On top of a battery cell's lid, each pole is riveted over a plate, which spreads the terminal's load into a moulded plastic collar. Design that plate. Datum: the pole's shoulder, on which the plate lies.
- Pole: aluminium, Ø17 mm below the shoulder, Ø15 mm neck above. The finished rivet head is Ø17.5 mm and ends 2.2 mm above datum. A laser seam joins head and plate.
- The collar is moulded round and under the plate afterwards. Its outline is a 25.6 mm square with corners cut by 6.5 mm, and it needs at least 1 mm of plastic round the plate.
- The pole pushes down with 700 N. The nut's 6 N·m must pass into the plastic without play.
- Two per cell, 20 million a year.

The 2.2 mm above the shoulder has to hold both plate and rivet head. I give 1.5 mm to the plate and leave 0.7 mm for the head. Under 700 N the head then bears on about 61 mm², 11 MPa, which aluminium 3003-H14 takes easily. This alloy also welds to an aluminium pole.

The outline follows the collar's at 1.1 mm inside it, so the plastic rim has an even width. The bore is 15.1 mm, 0.05 mm a side on the neck, and still rests on the shoulder.

For torque, eight pits Ø2.6 × 0.45 mm are coined into the underside on a Ø20 circle. The plastic fills them without play. At 6 N·m each takes 75 N, or 64 MPa of bearing on its side. The pits use 0.3 of the thickness and leave 1.05 mm of metal above.

The block is blanked, coined, then pierced and trimmed, so that coining can't distort the finished bore.

The part in OpenSCAD (millimetres):

```openscad
// Rivet block.

$fn = 96;

PLAY = 0.1;
COLLAR_AF = 25.6;
COLLAR_CUT = 6.5;
COLLAR_R = 2;
COLLAR_RIM = 1.1;
KEYS = 8;
KEY_D = 2.6;
KEY_CIRCLE = 20;
BLOCK_KEY_H = 0.45;
BLOCK_T = 1.5;
NECK_D = 15;
BLOCK_BORE = NECK_D + PLAY;
EPS = 0.01;

// A square with cut and rounded corners, set in all round by inset.
module octagon(across, cut, inset = 0) {
    a = across / 2;
    b = a - cut;
    offset(r = COLLAR_R - inset)
        offset(delta = -COLLAR_R)
            polygon([
                [a, -b], [a, b], [b, a], [-b, a],
                [-a, b], [-a, -b], [-b, -a], [b, -a]
            ]);
}

module keys(height) {
    for (i = [0 : KEYS - 1])
        rotate([0, 0, (i + 0.5) * 360 / KEYS])
            translate([KEY_CIRCLE / 2, 0, 0])
                cylinder(d = KEY_D, h = height);
}

module block() {
    difference() {
        linear_extrude(height = BLOCK_T)
            octagon(COLLAR_AF, COLLAR_CUT, COLLAR_RIM);
        translate([0, 0, -EPS])
            keys(BLOCK_KEY_H + EPS);
        translate([0, 0, -EPS])
            cylinder(d = BLOCK_BORE, h = BLOCK_T + 2 * EPS);
    }
}

block();
```
